Two 60.3 mm steel oil pipes on an outdoor power transformer each need a bolted joint at one end that can be opened for service, one above the cover and one at a shut-off valve. Measured from the pipe's axis, the part opposite is 120 mm square, with an M12 bolt in each corner on a 125 mm circle; it has a 3 mm raised face, grooved for a ring seal of 96 mm outside and 76 mm inside, which must close metal to metal on a flat surface. Nuts with a 26 mm flange bear on the back of one joint and 29 mm conical washers on the other, the oil runs from -25 to 90 °C at up to 35 kPa, and we need 300 a year.

The part opposite already has the raised face and the groove, so this flange can be a flat plate with no machining. It is laser cut from 12.7 mm S235, which welds readily to the steel pipe. The bore is 60.7 mm, 0.2 mm clear of the pipe all round.

Oil pressure hardly loads it: 0.035 MPa over a 96 mm circle is about 250 N, shared by four bolts. The layout matters more. The 14 mm holes on the 125 mm circle begin 7.5 mm outside the seal, so the seal lies on unbroken plate. The outline is 120 mm square to match the other half. Its corners are rounded to only 16 mm, which keeps the 29 mm washers on the plate with about 1 mm to spare; a much larger radius would leave them overhanging.

The part in CadQuery (millimetres):

```python
"""Pipe flange."""

import cadquery as cq

PLATE_13 = 12.7
WELD_GAP = 0.4  # a pipe's hole over the pipe
OIL_PIPE = 60.3
DN50 = dict(size=120, corner=16, circle=125, hole=14)


def flange(thick, bore, size, corner, circle, hole, count=4):
    """A square flange with round corners, its bolt holes evenly spaced astride the x axis."""
    return (
        cq.Workplane("XY")
        .rect(size, size)
        .extrude(thick)
        .edges("|Z")
        .fillet(corner)
        .faces(">Z")
        .workplane(origin=(0, 0, thick))
        .hole(bore)
        .faces(">Z")
        .workplane(origin=(0, 0, thick))
        .polarArray(circle / 2, 180 / count, 360, count)
        .hole(hole)
    )


result = flange(PLATE_13, OIL_PIPE + WELD_GAP, **DN50)
```
